When a beginner flies a 440 g quadcopter into a wall at 1.5 m/s, one of these guards may have to take the whole 0.5 J and keep the wall off a 190 mm propeller. Measured from the rotor axis and the arm's joint plane, it fixes in a slot 4.7 mm high above that plane, on the outward side of a round, hollow pod of 20 mm radius, through whose wall it is cut from 8.15 mm outward of the axis, with two 1.7 mm screws from above at 16.8 mm radius, 55° either side of the arm's line; the blade tips turn at 43 mm height, the next rotors are 245 mm away at 45° to the inboard line, and nothing may reach beyond 142 mm from the axis. The yearly need is 120,000, for outdoor use from 0 to 40 °C.

Polypropylene bends far before it cracks, which suits repeated knocks, but the plain homopolymer turns brittle near 0 °C. The guard must therefore be moulded in an impact copolymer, which stays tough below that. Whether it takes 0.5 J is still to be tested.

Only the outward side can meet a wall, so the rail covers about 110°, not a full ring. Its middle runs at 112 mm radius, and the bar is 4.6 mm wide and 4.4 high. That leaves 14.7 mm between blade tip and rail in plan, and the outer edge at 114.3 mm is well inside the limit.

The outer struts and the rail are one continuous hoop with rounded corners, so a blow at an end runs on into a strut. A third strut holds the middle and flares into the rail. The struts rise from the slot to the rail at 25.5 mm, below the blades all the way.

The root is 4.6 mm high for the 4.7 mm slot, with an eye at each screw. The mould parts along the struts' middle and needs no slides.

The part in FreeCAD (millimetres):

```python
"""Guard."""

import math
import FreeCAD as App
import Part
from FreeCAD import Vector

SMALL = dict(d=1.7, pilot=1.35, clear=1.9, head=3.7, boss=3.9, tube=5.7)  # seats of the 1.7 tapping screws
GUARD_R, GUARD_Z, GUARD_SPAN, GUARD_CORNER, GUARD_SLOPE = 112, 25.5, 55, 4, 0.36
GUARD_BAR = (4.6, 4.4)  # wide, high
GUARD_ROOT_R, GUARD_ROOT_H, GUARD_ROOT_X = (18.6, 21.3), 4.6, 8.2
GUARD_RECESS = (20, 9, 46)  # under the root's lip, between the struts: radius, from and to what angle
GUARD_RISE = ((19.3, GUARD_ROOT_H / 2), (37, 3.4), (55, 6.6), (74, 12), (92, 18.3), (GUARD_R - GUARD_CORNER, GUARD_Z - GUARD_SLOPE * GUARD_CORNER))  # radius, height of the struts
GUARD_SCREW_R = 16.8
GUARD_SCREWS = [(GUARD_SCREW_R * math.cos(math.radians(GUARD_SPAN)), s * GUARD_SCREW_R * math.sin(math.radians(GUARD_SPAN))) for s in (1, -1)]
Z = Vector(0, 0, 1)


def guard_rise(angle=0):
    """The middle line of a strut, at an angle from the plane y = 0."""
    turned = App.Rotation(Z, angle)
    curve = Part.BSplineCurve()
    curve.interpolate(
        Points=[turned.multVec(Vector(r, 0, z)) for r, z in GUARD_RISE],
        InitialTangent=turned.multVec(Vector(1, 0, 0)),
        FinalTangent=turned.multVec(Vector(1, 0, GUARD_SLOPE)),
    )
    return curve


def oval(start, across, wide, high):
    """A bar's section, a full oval, at the level start of its path."""
    full = lambda v: math.copysign(abs(v) ** 0.85, v)
    turns = [(k + 0.5) * math.pi / 6 + math.pi / 6 for k in range(12)]
    curve = Part.BSplineCurve()
    curve.interpolate(
        Points=[start + across * (wide / 2 * full(math.cos(t))) + Z * (high / 2 * full(math.sin(t))) for t in turns],
        PeriodicFlag=True,
    )
    return Part.Wire([curve.toShape()])


turn = math.radians(GUARD_SPAN) - math.asin(GUARD_CORNER / (GUARD_R - GUARD_CORNER))
rail = [Vector(GUARD_R * math.cos(a), GUARD_R * math.sin(a), GUARD_Z) for a in (-turn, 0, turn)]
pull = 0.56 * GUARD_CORNER


def side(s):
    """A side strut with its corner, up to the rail's end."""
    strut = guard_rise(s * GUARD_SPAN)
    top = strut.value(strut.LastParameter)
    along = App.Rotation(Z, s * GUARD_SPAN).multVec(Vector(1, 0, GUARD_SLOPE)).normalize()
    end = rail[0] if s < 0 else rail[2]
    corner = Part.BezierCurve()
    corner.setPoles([top, top + along * pull, end + Vector(-math.sin(turn), s * math.cos(turn), 0) * pull, end])
    strut.join(corner.toBSpline())
    return strut.toShape()


hoop = Part.Wire([side(-1), Part.Arc(*rail).toShape(), side(1)])
rise = guard_rise()
middle = Part.Wire([rise.toShape(), Part.LineSegment(rise.value(rise.LastParameter), rail[1]).toShape()])

# the root lies in the pod's slot
inner, outer = [math.sqrt(r**2 - GUARD_ROOT_X**2) for r in GUARD_ROOT_R]
corners = [Vector(GUARD_ROOT_X, y, 0) for y in (-outer, outer, inner, -inner)]
ring = Part.Wire([
    Part.Arc(corners[0], Vector(GUARD_ROOT_R[1], 0, 0), corners[1]).toShape(),
    Part.LineSegment(corners[1], corners[2]).toShape(),
    Part.Arc(corners[2], Vector(GUARD_ROOT_R[0], 0, 0), corners[3]).toShape(),
    Part.LineSegment(corners[3], corners[0]).toShape(),
])
guard = Part.Face(ring).extrude(Vector(0, 0, GUARD_ROOT_H))
for x, y in GUARD_SCREWS:
    guard = guard.fuse(Part.makeCylinder(2.3, GUARD_ROOT_H, Vector(x, y, 0)))
guard = guard.removeSplitter()
for x, y in GUARD_SCREWS:
    guard = guard.cut(Part.makeCylinder(SMALL["clear"] / 2, GUARD_ROOT_H + 2, Vector(x, y, -1)))

r, start, end = GUARD_RECESS
recess = [(r, -1), (r + 3, -1), (r + 3, GUARD_ROOT_H / 2), (r + 0.1, GUARD_ROOT_H / 2), (r, -1)]
profile = Part.Face(Part.makePolygon([Vector(x, 0, z) for x, z in recess]))
profile.rotate(Vector(0, 0, 0), Z, start)
cut = profile.revolve(Vector(0, 0, 0), Z, end - start)
guard = guard.cut(cut).cut(cut.mirror(Vector(0, 0, 0), Vector(0, 1, 0)))

for path, angle, slim in ((hoop, -GUARD_SPAN, 0), (middle, 0, 0.4)):
    turned = App.Rotation(Z, angle)
    foot = turned.multVec(Vector(GUARD_RISE[0][0], 0, GUARD_RISE[0][1]))
    section = oval(foot, turned.multVec(Vector(0, 1, 0)), GUARD_BAR[0], GUARD_BAR[1] - slim)
    guard = guard.fuse(path.makePipeShell([section], True, False))

# the middle strut flares into the rail
a, b = Vector(-11, 1.7, 0), Vector(-2, 9, 0)
chord = b - a
sagitta = 8.5 - math.sqrt(8.5**2 - (chord.Length / 2) ** 2)
m = (a + b) * 0.5 + Vector(chord.y, -chord.x, 0).normalize() * sagitta
a2, b2, m2 = [Vector(p.x, -p.y, 0) for p in (a, b, m)]
outline = [Part.Arc(a, m, b).toShape()]
outline += Part.makePolygon([b, Vector(-0.5, b.y, 0), Vector(-0.5, -b.y, 0), b2]).Edges
outline += [Part.Arc(b2, m2, a2).toShape(), Part.LineSegment(a2, a).toShape()]
flare = Part.Face(Part.Wire(outline))
flare.Placement = App.Placement(rail[1], App.Rotation(Vector(0, 1, 0), -math.degrees(math.atan(GUARD_SLOPE))))
flare = flare.extrude(Vector(0, 0, 1.5)).fuse(flare.extrude(Vector(0, 0, -1.5))).removeSplitter()
guard = guard.fuse(flare)

result = guard
Part.show(result)
```
